- Parts a drone's battery bay into two lanes and guides the packs, which are pushed in from the rear.
- Also leads two aerial cables, 1.8 mm thick, down between the packs without chafing.
- Datum: centre of the bay's floor; x across, y aft, z up.
- The packs' inner faces stand at x = ±4 mm, from y = -213 to 197. They are upright from 12 to 95.5 mm above the floor; the packs' edges below and above are bevelled.
- The cables come through the roof at (0,162), 110 mm up, and leave through the floor below it.
- Screws of 2.9 mm come up through 3.4 mm holes in the aluminium floor at y = -150, -2, 140 and 184, all at x = 0. The last two also hold an aerial underneath.
- Side load: a 6 kg pack at 3 g, 177 N.
- One per aircraft, 100 a year.

Guide and cable duct share the same 8 mm gap, so I make them one piece. Printing it in PA12 gives the long closed duct without a tool, and nylon slides well on the packs' cases.

The rail is 7 mm wide, which leaves 0.5 mm to each pack. It is 20 mm high and 375 mm long, from y = -180 to 195. Over its last 8 mm it narrows to 2 mm, so a pack pushed in slightly askew finds its lane.

At y = 162 a post rises to 108 mm, 2 mm short of the roof. It is 6.6 mm wide, a little slimmer than the rail, so the packs rub on the rail first. Its 4 × 8 mm duct takes both cables side by side.

Four pilot holes of 2.3 mm, 10 mm deep, let the screws form their own threads. The rail is printed standing on end.

If all four of the floor's holes are round, the rail's end holes can miss them. The end holes are 334 mm apart, where a print strays by about 0.3%, or 1 mm, and the floor's holes allow 0.5 mm. Over 30 °C the nylon also grows about 0.8 mm more than the floor. So I ask the floor's designer to make the holes at y = -150 and -2 slots, 3.4 mm wide and 7 mm long in y. They give each screw 2 mm either way, and stray and heat together take 1.8 mm. The aerial's two screws then fix the rail lengthwise and keep the duct over its hole.

The part in CadQuery (millimetres):

```python
"""Centre rail. Parts the bay into two lanes, each 1 mm wider than a pack; its hollow post takes the aerial's leads down between the packs."""

import cadquery as cq

ARM_Z = 667  # the drone's arms, above the ground like TRAY_Z; the part's own z = 0 is the bay's floor
PILOT = {2.2: 1.7, 2.9: 2.3}  # for screws that form their thread in plastic
ROOT_HALF = 24
PLATE_T = 3
LOWER_Z = ARM_Z - ROOT_HALF - PLATE_T
AERIAL_AT = (0, 162)
EAR = (8, 12, 3)  # the aerial's mounting lug: out, wide, thick
TRAY_Z = 528.5
TRAY_T = 1.5
RAIL, RAIL_FRONT, RAIL_TAPER, RAIL_SCREWS = (7, 375, 20), -180, 8, [(0, -150), (0, -2)]
RAIL_POST, RAIL_DUCT = 16, (4, 8)  # for the aerial's leads
AERIAL = (36, 12, 60)


def both_sides(half):
    """The corners of a symmetric outline, from those of its right half."""
    return [*half, *[(-x, y) for x, y in reversed(half)]]


def ear_screws(width):
    return [(side * (width + EAR[0]) / 2, 0) for side in (-1, 1)]


AERIAL_SCREWS = [(AERIAL_AT[0], AERIAL_AT[1] + y) for y, _ in ear_screws(AERIAL[0])]
TRAY_FLOOR = TRAY_Z + TRAY_T

half, back = RAIL[0] / 2, RAIL_FRONT + RAIL[1]
result = (
    cq.Workplane("XY")
    .polyline(both_sides([(half, RAIL_FRONT), (half, back - RAIL_TAPER), (1, back)]))
    .close()
    .extrude(RAIL[2])
    .pushPoints([AERIAL_AT])
    .slot2D(RAIL_POST, RAIL[0] - 0.4, 90)
    .extrude(LOWER_Z - 2 - TRAY_FLOOR)
    .pushPoints([AERIAL_AT])
    .slot2D(RAIL_DUCT[1], RAIL_DUCT[0], 90)
    .cutBlind(LOWER_Z - TRAY_FLOOR)
    .pushPoints(RAIL_SCREWS + AERIAL_SCREWS)
    .circle(PILOT[2.9] / 2)
    .cutBlind(10)
)
```
